The upper half of an adjustable cane: it carries the handle and slides over a fixed steel upright.

Datum: its lower end, on the upright's axis. The upright is 18.14 mm over its coat, and a plastic bearing of 18.35 mm on its top reaches 425 mm at the lowest setting. A sprung 7.5 mm button in the upright then stands at 262 mm, facing along the handle. The cane must lock over at least 200 mm of height in steps of at most 30 mm, with the handle pointing either way. An M22 × 1 collar screws onto the lowest 14 mm.

The handle is level and takes a foam grip for 22 mm tube, 102 mm long and up to 36 mm across; its top may stand at most 681 mm up. Load at the grip's middle: 1,360 N once, 612 N daily. Keep that point within 35 mm of the axis, or the upright is overloaded. At most 250 g, all weathers, 100,000 a year.

Grip and bearing leave a 22 mm tube with an 18.6 mm bore, so a 1.7 mm wall. In steel it would weigh about 630 g; in 6061 it weighs about 217 g. It is pierced and bent soft, then aged to T6 and anodised.

A single bend would put the grip's middle 73 mm off the axis. So the neck leans 18° forward, stands 46 mm ahead, and the handle returns over the upright. The grip's middle ends up 27 mm off. Both bends have a 44 mm radius, two diameters. The first starts at 449 mm, clear of the bearing at 425.

The neck is worst loaded: 1,360 × 73 / 511 = 194 MPa, and about 240 with the curve's effect and compression. That is just the yield, which I accept for a load that comes once.

Ten 8 mm holes at 25.4 mm, from 33.5 to 262 mm, give 228.6 mm of travel and stay clear of the thread. They pass through both walls, so the button also locks with the handle turned round.

The model, in CadQuery:

```python
"""Upper tube."""

from math import cos, radians, sin, tan
import cadquery as cq

TUBE_D, TUBE_R = 22, 44
TUBE_WALL = 1.7  # the most that leaves 0.45 of play on the coated stem
TUBE_Z = 99  # its lower end, inside the collar; this and HANDLE_Z are heights above the floor, the model starts at 0
HANDLE_Z, HANDLE_END = 748, 76
OFFSET, LEAN = 46, 18  # how far, and at how many degrees, the neck stands forward
HOLE_D, HOLE_PITCH, HOLES, FIRST_HOLE = 8, 25.4, 10, 33.5
HOLE_HEIGHTS = [FIRST_HOLE + k * HOLE_PITCH for k in range(HOLES)]


def shaft_path():
    """Centre line of the upper tube, from its lower end."""
    top = HANDLE_Z - TUBE_Z
    lean = radians(LEAN)
    low = TUBE_R * tan(lean / 2)  # from each corner to the ends of its bend
    high = TUBE_R * tan(radians(90 + LEAN) / 2)
    reach = OFFSET - TUBE_R + high
    knee = top - reach / tan(lean)
    return (
        cq.Workplane("XZ")
        .moveTo(0, 0)
        .lineTo(0, knee - low)
        .tangentArcPoint((-low * sin(lean), knee + low * cos(lean)), relative=False)
        .lineTo(-reach + high * sin(lean), top - high * cos(lean))
        .tangentArcPoint((-reach + high, top), relative=False)
        .lineTo(HANDLE_END, top)
    )


def bent_tube(path, d, wall):
    return cq.Workplane("XY").circle(d / 2).circle(d / 2 - wall).sweep(path)


tube = bent_tube(shaft_path(), TUBE_D, TUBE_WALL)

holes = (
    cq.Workplane("YZ")
    .pushPoints([(0, z) for z in HOLE_HEIGHTS])
    .circle(HOLE_D / 2)
    .extrude(TUBE_D, both=True)
)
tube = tube.cut(holes)  # right through: the second row serves the other hand

result = tube
```
